- Servo motor shaft, 4,000 rpm both ways, 9 N m peak. 3,000 a year.
- Positions in mm from the motor's mounting face, rearward positive.
- Pinion: shank 10.03 × 28, enters the shaft's front face at −56.5. Its teeth put 1,660 N sideways at −66.5 and 416 N axially, either way.
- Oil seal: 18 bore, −54.1 to −48.1.
- Front bearing: 20 bore, −45 to −31; takes the axial load.
- Brake hub: 26 H6 bore, −4 to 7.5; carries 6 N m.
- Rotor core: 25.12 bore, 16 to 79, with a tab 3.9 wide reaching in to radius 11. Balance rings, 25 bore and 5 long, at each end.
- Rear bearing: 15 bore, 91.5 to 102.5, slides in its housing.
- Resolver rotor: 10 bore, 109 to 122, then an M8 × 1 nut 6.8 high.

The order of neighbours sets the shape. A 30 mm collar in the middle stops the hub, which comes from the front, and the rotor parts, which come from the rear. From there the steps fall toward both ends, so each piece passes the seats before its own. Only the front balance ring doesn't: the core and both rings share one seat of 25.05 mm, so that ring is pressed along all of it, 0.05 mm tight, to reach the collar.

It is turned from 42CrMo4, hardened at the seal track, and ground on its seats. Reliefs at the ground shoulders let the wheel run out.

The worst plain section is the relief behind the front bearing, 19.5 mm across with the 10 mm pinion bore inside. The rear bearing's reaction, 1,660 × 28.5 / 135 = 350 N, bends it with 45 N m, or 67 MPa.

The pinion is pressed in and swells the front seat by about 0.015 mm. That seat is therefore ground to 20.002 mm and ends up at 20.017. A circlip groove in front of it and the 25.6 mm shoulder behind lock the bearing both ways.

The 4 mm keyway for the core's tabs is open at the rear, so the core slides on.

The model, in build123d:

```python
"""Shaft."""

import math
from build123d import *

SEAL_D = 18
FRONT_BEARING = (20, 47, 14, 28.6)  # 6204: bore, outside, width, inner ring
REAR_BEARING = (15, 35, 11, 21.4)  # 6202
FRONT_BEARING_Z = -45
FRONT_SHOULDER_Z = FRONT_BEARING_Z + FRONT_BEARING[2]
REAR_BEARING_Z = 91.5
SHAFT_CLIP_GROOVE = 19
SHAFT_CLIP_SLOT = 1.3
WAVE_Z = REAR_BEARING_Z + REAR_BEARING[2]
SHANK_D, SHANK_L, SHANK_PRESS, SHANK_FILLET_R = 10, 28, 0.03, 0.8  # as thick as the teeth's root, no relief; h5 in H5
SHANK_SWELL = SHANK_PRESS * SHANK_D / FRONT_BEARING[0]  # the shank runs on under the whole bearing, and widens its seat evenly
FRONT_SEAT_D = FRONT_BEARING[0] + 0.017 - SHANK_SWELL  # k5 to m5 once the pinion is in, for a bearing of clearance C3
STACK_Z = 16
KEY_W = 4
KEYWAY_R = 10.7
KEYWAY_CORNER_R = 0.5
BALANCE_T = 5
SHAFT_NOSE_Z = -56.5
CLIP_LAND = 1.5
WAIST_D = 25.6  # least shoulder for a 6204
HUB_BORE, HUB_PRESS = 26, 0.04  # both ground, h6 in H6
COLLAR_D, COLLAR_Z = 30, 7.5
CORE_SEAT_D, CORE_SEAT_END_Z, RING_PRESS = 25, 85, 0.05  # the reamed brass rings stay tight when hot
REAR_SHOULDER_D, STUB_SHOULDER_D = 20, 13
STUB_D, STUB_Z, STUB_END_Z = 10, 109, 119.5
THREAD_D = 8
THREAD_RELIEF_D = 6.4
THREAD_RELIEF_L = 2
SHAFT_END_Z = 130
RELIEF_W, RELIEF_DEPTH, SHAFT_EDGE = 1.5, 0.25, 0.4
SHAFT_CENTRE_D = 3  # with the pinion's centre hole it carries the rotor in the assembly fixture
HUB_L = 11.5
HUB_Z = COLLAR_Z - HUB_L  # set back from the armature, which it must neither rub nor attract as the lining wears


def tan(degrees):
    return math.tan(math.radians(degrees))


def section(*points):
    """Half section of a round piece, from (diameter, z) points."""
    return Plane.XZ * Face(Wire.make_polygon([(d / 2, z) for d, z in points]))


def ring_section(bore, outside, z0, z1, edge=0):
    """Half section of a ring, its four edges broken."""
    if not edge:
        return section((bore, z0), (outside, z0), (outside, z1), (bore, z1))
    return section((bore, z0 + edge), (bore + 2 * edge, z0), (outside - 2 * edge, z0), (outside, z0 + edge),
                   (outside, z1 - edge), (outside - 2 * edge, z1), (bore + 2 * edge, z1), (bore, z1 - edge))


def shaft_steps():
    """The shaft from front to rear: (diameter, z where it starts, z where it ends)."""
    ends = [(SEAL_D, FRONT_BEARING_Z - SHAFT_CLIP_SLOT - CLIP_LAND), (FRONT_SEAT_D, FRONT_SHOULDER_Z), (WAIST_D, HUB_Z - 1), (HUB_BORE + HUB_PRESS, COLLAR_Z),
            (COLLAR_D, STACK_Z - BALANCE_T), (CORE_SEAT_D + RING_PRESS, CORE_SEAT_END_Z), (REAR_SHOULDER_D, REAR_BEARING_Z), (REAR_BEARING[0] + 0.01, WAVE_Z + 1),
            (STUB_SHOULDER_D, STUB_Z), (STUB_D - 0.02, STUB_END_Z), (THREAD_D, SHAFT_END_Z)]
    return [(d, z0, z1) for (d, z1), z0 in zip(ends, [SHAFT_NOSE_Z] + [z for _, z in ends])]


def shaft_outline(steps):
    """(diameter, z) points along the steps; each step up has a lead-in, and a low step is all lead-in."""
    points = []
    for (before, *_), (d, z0, z1), (after, *_) in zip([(0,), *steps], steps, [*steps[1:], (0,)]):
        rise, fall = (SHAFT_EDGE if d - other > 4 * SHAFT_EDGE else (d - other) / 2 for other in (before, after))
        points += [(d - 2 * rise, z0), (d, z0 + rise)] if rise > 0 else [(d, z0)]
        points += [(d, z1 - fall), (d - 2 * fall, z1)] if fall > 0 else [(d, z1)]
    return [p for p, q in zip(points, [(0, 0), *points]) if math.dist(p, q) > 1e-6]


def shaft_grooves():
    """(diameter, z0, z1) of the circlip's groove, the reliefs at ground shoulders and the thread's relief."""
    under = 2 * RELIEF_DEPTH
    return [(SHAFT_CLIP_GROOVE, FRONT_BEARING_Z - SHAFT_CLIP_SLOT, FRONT_BEARING_Z), (FRONT_BEARING[0] - under, FRONT_SHOULDER_Z - RELIEF_W, FRONT_SHOULDER_Z),
            (HUB_BORE - under, COLLAR_Z - RELIEF_W, COLLAR_Z), (CORE_SEAT_D - under, STACK_Z - BALANCE_T, STACK_Z - BALANCE_T + RELIEF_W),
            (REAR_BEARING[0] - under, REAR_BEARING_Z, REAR_BEARING_Z + RELIEF_W), (STUB_D - under, STUB_Z, STUB_Z + RELIEF_W), (THREAD_RELIEF_D, STUB_END_Z, STUB_END_Z + THREAD_RELIEF_L)]


SHANK_HOLE_L = SHANK_L + 2

with BuildPart() as shaft:
    revolve(section((0, SHAFT_NOSE_Z + SHANK_HOLE_L), (SHANK_D, SHAFT_NOSE_Z + SHANK_HOLE_L), (SHANK_D, SHAFT_NOSE_Z + SHANK_FILLET_R), (SHANK_D + 2 * SHANK_FILLET_R, SHAFT_NOSE_Z),
                    *shaft_outline(shaft_steps()), (SHAFT_CENTRE_D, SHAFT_END_Z), (0, SHAFT_END_Z - SHAFT_CENTRE_D / 2 / tan(30))))
    for d, z0, z1 in shaft_grooves():
        revolve(ring_section(d, COLLAR_D + 1, z0, z1), mode=Mode.SUBTRACT)
    with BuildSketch(Plane.YZ.offset(KEYWAY_R)):  # keyway for the tabs of the laminations, open at the rear
        with Locations((0, (STACK_Z + CORE_SEAT_END_Z) / 2)):
            SlotCenterToCenter(CORE_SEAT_END_Z - STACK_Z, KEY_W, rotation=90)
    extrude(amount=KEY_W, mode=Mode.SUBTRACT)
    fillet([e for e in shaft.edges().filter_by_position(Axis.X, KEYWAY_R - 0.01, KEYWAY_R + 0.01) if e.center().Z < CORE_SEAT_END_Z - 1 and e.bounding_box().size.X < 0.01], KEYWAY_CORNER_R)

result = shaft.part
```
